Fix a leaf spring to the lever of a guitar capo, for good. The spring is 0.76 mm thick and lies on a web of the lever 2.1 mm thick. Both have a 2.1 mm hole.

Take the web's lower face as datum. There is a round seat there, 4.6 mm across, and a finger touches this side, so it must be smooth and stand out no more than 1.5 mm. Above the spring, only 0.9 mm is free before the lever's top face.

When a screw lifts the far end, the spring pries at the fixing with 700 N·mm, at times 1,000, levering on its own tail 3 mm behind the hole. It also pulls sideways with about 50 N. The load stays on for hours, and any slack would shift the capo's setting. Expect sweat; 30,000 a year.

Prying over a 3 mm tail puts up to 1,000 / 3 = 330 N of pull on the fixing. A thin rolled lip could unroll under that, so the rivet is solid: 2 mm across, 3.1 mm², at about 105 MPa.

It is cold headed from soft, low-carbon steel, which upsets without cracking, and is nickel plated. The domed head, 4.4 mm across and 1.2 mm high, fits the lower seat and is smooth to the finger.

The tail is upset on the spring to 3.2 mm across and 0.8 mm high, just under the 0.9 mm that is free, with a 0.3 mm rounded edge. Upsetting clamps the 2.86 mm stack tight, which is wanted here as nothing has to turn.

The model, in FreeCAD:

```python
"""Leaf rivet. Solid, as the leaf pries at its tail.

Drawn upside down: z = 0 is the web's lower face, the head stands above it, and the web and the spring lie below.
"""

import math

import FreeCAD as App
import Part
from FreeCAD import Vector

RECESS_Z = 3.4
RIVET_SEAT_Z = 1.3
LEAF_THICK = 0.76
LARGE_HEAD = (4.4, 1.2)
LEAF_SHANK = 2
UPSET_D, UPSET_HEIGHT, UPSET_EDGE = 3.2, 0.8, 0.3  # the leaf rivet's solid tail
LEAF_GRIP = RECESS_Z + LEAF_THICK - RIVET_SEAT_Z

(head_d, head_height), end = LARGE_HEAD, -LEAF_GRIP - UPSET_HEIGHT
dome_r = ((head_d / 2) ** 2 + head_height**2) / (2 * head_height)
dome_z = head_height - dome_r
dome_rim = math.degrees(math.asin(-dome_z / dome_r))  # latitude of the head's rim

head = Part.makeSphere(dome_r, Vector(0, 0, dome_z), Vector(0, 0, 1), dome_rim, 90, 360)
shank = Part.makeCylinder(LEAF_SHANK / 2, LEAF_GRIP, Vector(0, 0, -LEAF_GRIP))
upset = Part.makeCylinder(UPSET_D / 2, UPSET_HEIGHT, Vector(0, 0, end))
upset = upset.makeFillet(UPSET_EDGE, [e for e in upset.Edges if e.BoundBox.ZMax < end + 0.01])

rivet = shank.multiFuse([head, upset])

result = rivet
Part.show(result)
```
